Therapists sit low beside a treadmill to watch and guide a patient's legs, often for half an hour. Each of the two seats is a bare steel plate and needs a cushion.

- The plate is flat, 245 mm long and 200 mm wide, with sharp edges except at its outer end, which is bent down with a radius of 11 mm. It lies 300 mm above the floor at its lowest setting, and can be raised by 50 mm.
- The sitting height should be 335 to 355 mm at the lowest setting.
- The cushion may stand over the plate by up to 20 mm on any side.
- A person loads it with 1,000 N and slides on and off sideways.
- It has no loose cover.
- 200 a year, with little money for tools.

A foam block pressed in a simple open mould gives the whole cushion in one piece, and suits a few hundred a year. It is glued to the plate, so no screw can be felt through it.

At 265 × 215 mm it stands over the plate's edges, by 7.5 mm at the sides, and keeps them off the therapist's legs. The 1,000 N spread over this area is about 18 kPa. Its 45 mm of thickness puts the unloaded top at 345 mm at the lowest setting, in the middle of the wanted range, and at 395 mm when the seat is fully raised.

The shape follows from the mould and from the sliding. The sides lean in by 3°, so the foam comes out. The top edge is rounded by 10 mm and the corners by 18 mm, which leaves no rim to catch clothing or tear. How far the foam sinks under a heavy person is to be tested.

The model, in build123d:

```python
"""Seat pad. Its underside lies on z = 0, the top of the seat's plate, and its length runs along x."""

from math import acos, sin, tan
from build123d import *

SEAT_PAD = (265, 215, 45)


def outline(*corners):
    """A sketch through corners (u, v) or (u, v, radius)."""
    points, runs = [Vector(c[0], c[1]) for c in corners], []
    for k, corner in enumerate(corners):
        here = points[k]
        if len(corner) < 3 or not corner[2]:
            runs.append([here])
            continue
        back, on = (points[k - 1] - here).normalized(), (points[(k + 1) % len(points)] - here).normalized()
        half = acos(back.dot(on)) / 2
        leg = corner[2] / tan(half)
        runs.append([here + back * leg, here + (back + on).normalized() * corner[2] * (1 / sin(half) - 1), here + on * leg])
    edges = []
    for run, following in zip(runs, runs[1:] + runs[:1]):
        if len(run) == 3:
            edges.append(Edge.make_three_point_arc(*run))
        if (run[-1] - following[0]).length > 1e-5:
            edges.append(Edge.make_line(run[-1], following[0]))
    return Face(Wire(edges))


def rect(u0, u1, v0, v1, r=0):
    return outline((u0, v0, r), (u1, v0, r), (u1, v1, r), (u0, v1, r))


def dome(sketch, height, edge, draft=3):
    """A drafted body on z = 0 with a rounded top edge."""
    with BuildPart() as piece:
        extrude(sketch if sketch.normal_at().Z > 0 else -sketch, height, taper=draft)
        fillet(piece.faces().sort_by(Axis.Z)[-1].edges(), edge)
    return piece.part


def cushion(length, width, thick, corner):
    with BuildPart() as piece:
        add(dome(rect(-length / 2, length / 2, -width / 2, width / 2, corner), thick, 10))
    return piece.part


result = cushion(*SEAT_PAD, 18)
```
